Roof of a robot's lower cargo bay, carrying its door drive. Origin mid-robot, x left, y rear.

Four M5 uprights below: (±165,−115), (±165,100). Four M5 spacers above: (±165,±45), carrying 200 N and a shelf 30 mm up.

Door drive:
- hinge bush, 8 mm seat: (142,−162)
- idler stud, 6 mm: (132.9,−133.9)
- motor on top, shaft (123.8,−105.9), body running back at 108° from x; four M3 at −8 and 25 along it, ±9 across; removable through the shelf, whose opening lies 25 to 119 mm behind the shaft
- end switches below, M2: (135.9,−82.3), (143.9,−87.3), (96.6,−102.7), (100.1,−93.9)

Lock, M3: (−108,−117), (−92,−117). Latch sensor, M8 x 1, screwed in and locked by a nut on top: (−77,−142). Release, M3: (−131,157), (−113,157). Camera, M4: (±16,−112).

Cables: a 20 mm grommet at (84,−42); side lights' leads at x ±150, y 0; risers behind at x 0, ±40, ±88; runs on top to front and sides. Covers: x ±181 as far back as y 134, then rounded to y 173 at x ±140; y 210 between. 3,000 yearly.

The gears only mesh if hinge, idler and motor keep their distances, so one plate holds all three. It is 2.5 mm S235, laser cut and bent, with the bush's seat reamed and the other close holes drilled in a jig, then zinc plated.

The front edge runs straight at y −125, with two noses that reach out only to the hinge and the latch sensor. A slot behind the shaft's hole lets the motor slide back before it is lifted out. Its screws are countersunk from below, clear of the drive. Lock and camera take clinch nuts, for more thread than 2.5 mm gives; the lightly loaded release does without.

At the rear, a 210 mm flange turns down 30 mm, stiffens the edge and carries bridges for cable ties. Side cut-outs pass the lights' leads and leave 276 mm of width: 6.3 N m from the shelf gives 22 MPa there.

The part in FreeCAD (millimetres):

```python
"""Middle plate."""

import math
import FreeCAD as App
import Part
from FreeCAD import Vector

SIDES = (1, -1)
CLEAR = {2: 2.4, 3: 3.4, 3.5: 4, 4: 4.5, 4.2: 4.6, 5: 5.5, 6: 6.6, 8: 9}
CLINCH, SUNK = {3: 4.2, 4: 5.4, 6: 8.7}, {3: 6.8, 5: 11.2}  # holes of self-clinching nuts, and countersinks for ISO 10642
SHEET = 2.5
UPRIGHT, UPRIGHT_X, UPRIGHT_YS = 20, 165, (-115, 100)
FRAME_Y = UPRIGHT_YS[0] - UPRIGHT / 2  # front face of the frame
HINGE = (142, -162)
LOCK_X = -100
LOCK_Y = -147
LATCH_AT = (LOCK_X + 23, LOCK_Y + 5)
LATCH_D = 8
RELEASE_AT = (-122, 157)
RELEASE_PITCH = 18
TOP_BACK_Y = 181
SHELF_POSTS = [(s * UPRIGHT_X, t * 45) for s in SIDES for t in SIDES]
MODULE = 1
PINION_TEETH = 17
IDLER_TEETH = 42
TRAIN_TURN, DOOR_SWING = 108, 100
GEAR_SPAN = MODULE * (PINION_TEETH + IDLER_TEETH) / 2
SHAFT_D = 6
BUSH_D = 8
STUD_SEAT_D = 6
CAM_R = 18
SWITCH_TURNS, SWITCH_HOLE_D = (58, 58 + DOOR_SWING), 2.2  # the end switches slow the door for its last 13 degrees
LOCK_SCREWS = [(LOCK_X + s * 8, -117) for s in SIDES]
CAMERA_FOOT_SCREWS = [(s * 16, -112) for s in SIDES]
TIE_XS, TIE_DROP = (-88, -40, 0, 40, 88), 18


def polar(radius, degrees, centre=(0, 0)):
    return centre[0] + radius * math.cos(math.radians(degrees)), centre[1] + radius * math.sin(math.radians(degrees))


def turned(point, degrees, origin):
    """A point of a frame that is turned and moved to an origin."""
    c, s = math.cos(math.radians(degrees)), math.sin(math.radians(degrees))
    return origin[0] + c * point[0] - s * point[1], origin[1] + s * point[0] + c * point[1]


def grid(centre, dx, dy):
    return [(centre[0] + s * dx / 2, centre[1] + t * dy / 2) for s in SIDES for t in SIDES]


def outline(corners):
    """A face through corners (x, y) or (x, y, radius), listed counterclockwise."""
    points = [Vector(c[0], c[1], 0) for c in corners]
    bends = []
    for i, corner in enumerate(corners):
        p = points[i]
        if len(corner) < 3:
            bends.append((p, None, p))
            continue
        radius = corner[2]
        back = (points[i - 1] - p).normalize()
        ahead = (points[(i + 1) % len(points)] - p).normalize()
        half = back.getAngle(ahead) / 2
        reach = radius / math.tan(half)
        middle = p + (back + ahead).normalize() * (radius / math.sin(half) - radius)
        bends.append((p + back * reach, middle, p + ahead * reach))
    edges = []
    for i, (start, middle, end) in enumerate(bends):
        if middle is not None:
            edges.append(Part.Arc(start, middle, end).toShape())
        edges.append(Part.LineSegment(end, bends[(i + 1) % len(bends)][0]).toShape())
    return Part.Face(Part.Wire(edges))


def both_sides(corners):
    """A right half outline, listed from one end to the other, and its mirror image."""
    return [*corners, *[(-c[0], *c[1:]) for c in reversed(corners) if c[0]]]


def flange(y, width, t, reach, height):
    """A square flange down from the rear edge of a level sheet at y; its outer face lies `reach` further out, its end at `height`."""
    corners = [(-1, 0), (reach - t, 0, t), (reach - t, height), (reach, height), (reach, t, 2 * t), (-1, t)]
    solid = outline(corners).extrude(Vector(0, 0, width))
    turn = App.Rotation(Vector(0, 1, 0), Vector(0, 0, 1), Vector(1, 0, 0))
    solid.Placement = App.Placement(Vector(-width / 2, y, 0), turn)
    return solid


def holes(pattern, z0=-1, length=20):
    """Upright holes from pairs of a diameter and its places."""
    return [Part.makeCylinder(d / 2, length, Vector(x, y, z0)) for d, places in pattern for x, y in places]


def slot(a, b, d, through):
    """A slot of width d between the end centres a and b."""
    u = (b - a).normalize() * (d / 2)
    v = through.cross(u).normalize() * (d / 2)
    wire = Part.Wire([
        Part.LineSegment(a - v, b - v).toShape(),
        Part.Arc(b - v, b + u, b + v).toShape(),
        Part.LineSegment(b + v, a + v).toShape(),
        Part.Arc(a + v, a - u, a - v).toShape(),
    ])
    return Part.Face(wire).extrude(through)


def tie_slots(places, along, through):
    """A bridge for a cable tie at each place: two slots along the cable."""
    across = along.cross(through).normalize()
    slots = []
    for place in places:
        for s in SIDES:
            centre = place + across * (s * 11 / 2) - through * 0.5
            slots.append(slot(centre - along * 2.5, centre + along * 2.5, 5, through))
    return slots


UPRIGHTS = [(s * UPRIGHT_X, y) for y in UPRIGHT_YS for s in SIDES]
IDLER_AT, MOTOR_AT = polar(GEAR_SPAN, TRAIN_TURN, HINGE), polar(2 * GEAR_SPAN, TRAIN_TURN, HINGE)
MOTOR_HOLES = grid((-8.5, 0), 33, 18)
MOTOR_SCREWS = [turned(p, TRAIN_TURN + 180, MOTOR_AT) for p in MOTOR_HOLES]
SWITCH_PITCH = 9.5
PLUNGER_X = -2.5
PLUNGER_Y = 9.9
PLUNGER_PRESS = 1.5
SWITCH_SCREWS = [turned((flip * (s * SWITCH_PITCH / 2 - PLUNGER_X), PLUNGER_PRESS - PLUNGER_Y - CAM_R), turn + 90, MOTOR_AT)
                 for turn, flip in zip(SWITCH_TURNS, (-1, 1)) for s in SIDES]
PLATE_X = 178
PLATE_BACK_Y = 168
ROOF_NOSES = [(LATCH_AT[0] - 8.5, FRAME_Y, 1), (LATCH_AT[0] - 8.5, LATCH_AT[1] - 9, 6), (LATCH_AT[0] + 8.5, LATCH_AT[1] - 9, 6), (LATCH_AT[0] + 8.5, FRAME_Y, 3),  # for the latch sensor and the hinge
              (105, FRAME_Y, 10), (HINGE[0] - 8.5, HINGE[1] - 7.5, 7), (HINGE[0] + 7.5, HINGE[1] - 7.5, 7), (152, FRAME_Y, 2)]
RELEASE_SCREWS = [(RELEASE_AT[0] + s * RELEASE_PITCH / 2, RELEASE_AT[1]) for s in SIDES]
SWITCH_HOLE = (84, -42)
ROOF_TIES = [(-88, 120), (-60, -50), (0, 135), (0, 50), (40, 135), (40, 30)]


def plate_outline(nose, back=PLATE_BACK_Y):
    return [(-PLATE_X, FRAME_Y, 2), *nose, *both_sides([(PLATE_X, FRAME_Y, 2), (PLATE_X, 134, 10), (PLATE_X + 134 - back, back, 10)])[:-1]]


def roof_plate():
    """The sheet with the seats of the door drive and the lock, and a rear flange with tie bridges."""
    plate = outline(plate_outline(ROOF_NOSES)).extrude(Vector(0, 0, SHEET))
    plate = plate.fuse(flange(PLATE_BACK_Y, 210, SHEET, TOP_BACK_Y - PLATE_BACK_Y, -30)).removeSplitter()
    cuts = holes([(CLEAR[5], UPRIGHTS), (BUSH_D, [HINGE]), (STUD_SEAT_D, [IDLER_AT]), (11, [MOTOR_AT]), (SWITCH_HOLE_D, SWITCH_SCREWS), (CLINCH[3], LOCK_SCREWS), (20, [SWITCH_HOLE])])
    cuts += holes([(CLEAR[3], MOTOR_SCREWS)])
    sink = (SUNK[3] - CLEAR[3]) / 2
    cuts += [Part.makeCone(SUNK[3] / 2, CLEAR[3] / 2, sink, Vector(x, y, 0)) for x, y in MOTOR_SCREWS]
    cuts += tie_slots([Vector(x, TOP_BACK_Y, -TIE_DROP) for x in TIE_XS], Vector(0, 0, 1), Vector(0, 18, 0))
    cuts += holes([(LATCH_D, [LATCH_AT]), (3, RELEASE_SCREWS)])
    return plate.cut(cuts)


plate = roof_plate()
cuts = holes([(CLEAR[5], SHELF_POSTS), (CLINCH[4], CAMERA_FOOT_SCREWS)])
for x in (PLATE_X, -PLATE_X):  # ways for the leads of the light band
    way = outline([(x - 40, -15, 8), (x + 40, -15, 8), (x + 40, 15, 8), (x - 40, 15, 8)])
    cuts.append(way.translated(Vector(0, 0, -1)).extrude(Vector(0, 0, SHEET + 2)))
# the motor slides back, and lifts out through the shelf
cuts.append(slot(Vector(*MOTOR_AT, -1), Vector(*polar(42, TRAIN_TURN, MOTOR_AT), -1), SHAFT_D + 1, Vector(0, 0, SHEET + 2)))
cuts += tie_slots([Vector(x, y, 0) for x, y in ROOF_TIES], Vector(0, 1, 0), Vector(0, 0, 18))

result = plate.cut(cuts).removeSplitter()
Part.show(result)
```
